- Fixed front part of one sloping tail surface on a small twin-boom aircraft; it carries the servo for the moving part behind it.
- Coordinates: s along the panel from the boom's axis, y aft of the wing's leading edge, z out of the upper side; mm.
- Lower neighbour ends at s 17.9, upper one starts at s 134.1. Both have a NACA 0009 section, chord 98, leading edge at y 252.
- A 3 mm carbon rod at y 262, z 0 runs through this panel and ends in both neighbours.
- The moving part turns about y 326, z 0, with a nose of 2.4 radius.
- Servo: case 23.5 × 8 × 16.8, from y 271.5 to 295; 30.5 over the ears. Its shaft lies along s at y 276, z −3, with the arm at s 52, pointing to −z.
- Air load 3.5 N; servo stall torque 0.2 N m.
- Far behind the balance point, so every gram counts.
- 100 a year.

Air load is small: 3.5 N spread over 116 mm bends the panel with 51 N mm, which would put only 19 MPa in the 3 mm rod alone. The shell can therefore be a single 0.38 mm bead of PLA. It has a web at y 300, another at the rod with a sleeve round its 3.2 mm bore, and a flat rear wall at y 323.2, which leaves 0.4 mm to the turning nose.

The section is about 9 mm thick and the servo is 8 mm wide, but its shaft lies 3 mm below the chord line, so the case reaches down to z −7. The servo lies flat in a pocket open on the underside and stands about 2.5 mm proud. A section about 15 mm thick would hide it there but add skin and drag. A solid seat round the pocket takes the servo's torque into the rod's web and the one behind.

The panel is printed standing on its lower end, which has a 1 mm wall. The seat starts as a gable and the pocket has sloping shoulders, so both print without support.

CAD program (CadQuery, mm):

```python
"""Right tail panel."""

import math
import cadquery as cq

GLUE = 0.1  # bond line between printed faces
PLAY = 0.2  # a printed bore is this much wider than what is glued in it
RUN = 0.4  # gap beside what turns
SKIN = 0.38
RIB = 1.0  # end wall that a shell is printed on
TE_THICK = 0.9
HINGE_NOSE_R = 2.4
HINGE_SEAT = 7
LINK_Y = 50
LINK_OFFSET = 3
SLIM = dict(long=23.5, wide=8, high=16.8, axis=4.5, ears=30.5)
EAR_Z = (-4.2, -3)
ARM_T = 1.5
ARM_TOP = 5.5
ARM_MID = ARM_TOP - ARM_T / 2
LEAD_ROOM, ARM_ROOM = 6, 5.5  # in a servo's pocket, beside the case and the arm
TAIL_LE = 252
TAIL_CHORD = 98
TAIL_THICK = 0.09
TAIL_HINGE_Y = 326
TAIL_S, TAIL_HORN_S = (18, 134), 52
TAIL_ROD_Y, TAIL_ROD_D, TAIL_WEBS = 262, 3, (300,)
FAR = 600


def block(x=(-FAR, FAR), y=(-FAR, FAR), z=(-FAR, FAR)):
    """A box between limits; an axis that is left out is unbounded."""
    return cq.Workplane("XY", origin=(x[0], y[0], z[0])).box(x[1] - x[0], y[1] - y[0], z[1] - z[0], centered=False)


def about(centre, width):
    return centre - width / 2, centre + width / 2


def spanwise(x, y, z, d):
    return cq.Workplane("YZ", origin=(x[0], y, z)).circle(d / 2).extrude(x[1] - x[0])


def gabled(x, y, z):
    """A bulkhead in a hollow panel; its face toward small x, the printer's bed, is a gable with the ridge at z, so that it prints without support."""
    (x0, x1), reach = x, 12
    corners = [(x0, z), (x0 - reach, z - reach), (x1, z - reach), (x1, z + reach), (x0 - reach, z + reach)]
    return cq.Workplane("XZ", origin=(0, y[0], 0)).polyline(corners).close().extrude(y[0] - y[1])


def foil(front, chord, thick, wall=0):
    """Points of a NACA four-digit section. With wall: the room inside that skin."""

    def half(u):
        return 5 * thick * chord * (0.2969 * u ** 0.5 - 0.126 * u - 0.3516 * u ** 2 + 0.2843 * u ** 3 - 0.1036 * u ** 4) + TE_THICK / 2 * u

    def point(s):
        u = s * s
        return cq.Vector(front + u * chord, math.copysign(half(u), s), 0)

    end = 1.0
    while wall and (point(end) - point(-end)).Length < 2 * wall + 1.3:
        end -= 0.001
    places = [end * k / 10 for k in range(-10, 11)]
    return [point(s) + (point(s + 0.001) - point(s - 0.001)).normalized().cross(cq.Vector(0, 0, 1)) * wall for s in places]


def tail_body(s0, s1, wall=0):
    points = foil(TAIL_LE, TAIL_CHORD, TAIL_THICK, wall)
    return (
        cq.Workplane("YZ", origin=(s0, 0, 0))
        .spline(points, parameters=list(range(21)))
        .close()
        .extrude(s1 - s0)
    )


def servo_pocket(at):
    """Room for case, ears, arm and lead, open downward. Its shoulders slope, so that it prints without support."""
    near, far, bottom, top = SLIM["axis"] + LEAD_ROOM, SLIM["axis"] - SLIM["long"] - PLAY, -SLIM["high"] - PLAY, ARM_TOP + 6
    ear, below, above = far - (SLIM["ears"] - SLIM["long"]) / 2, EAR_Z[0] - PLAY, EAR_Z[1] + PLAY
    outline = [
        (far, bottom), (near, bottom), (near, ARM_ROOM - near), (ARM_ROOM, 0), (ARM_ROOM, top - 4),
        (ARM_ROOM - 4, top), (ear + top - above, top), (ear, above), (ear, below), (far, below),
    ]
    roof = cq.Plane(origin=(at[0], at[1], at[2] + SLIM["wide"] / 2 + GLUE), xDir=(0, -1, 0), normal=(0, 0, 1))
    return cq.Workplane(roof).polyline(outline).close().extrude(-20)


def servo_seat(at, y):
    return gabled((at[0] - SLIM["high"] - 1.2, at[0] + ARM_TOP + 7), y, at[2] + 2)


# Where the servo stands that works the horn
TAIL_SERVO = (TAIL_HORN_S - ARM_MID, TAIL_HINGE_Y - LINK_Y, -LINK_OFFSET)
TAIL_ROD_S = (TAIL_S[0] - HINGE_SEAT, TAIL_S[1] + 4.5)


def make_right_tail_panel():
    cove = TAIL_HINGE_Y - HINGE_NOSE_R - RUN
    room = (
        tail_body(TAIL_S[0] + RIB, TAIL_S[1] + 1, SKIN)
        .cut(block(y=about(TAIL_WEBS[0], SKIN)))
        .cut(block(y=(cove - SKIN, FAR)))
        .cut(servo_seat(TAIL_SERVO, (TAIL_ROD_Y, TAIL_WEBS[0])))
        .cut(block(y=about(TAIL_ROD_Y, SKIN)))
        .cut(spanwise((0, FAR), TAIL_ROD_Y, 0, TAIL_ROD_D + PLAY + 2 * SKIN))
    )
    return (
        tail_body(*TAIL_S)
        .cut(room)
        .cut(block(y=(cove, FAR)))
        .cut(spanwise((TAIL_ROD_S[0] - GLUE, TAIL_ROD_S[1] + GLUE), TAIL_ROD_Y, 0, TAIL_ROD_D + PLAY))
        .cut(servo_pocket(TAIL_SERVO))
    )


result = make_right_tail_panel()
```
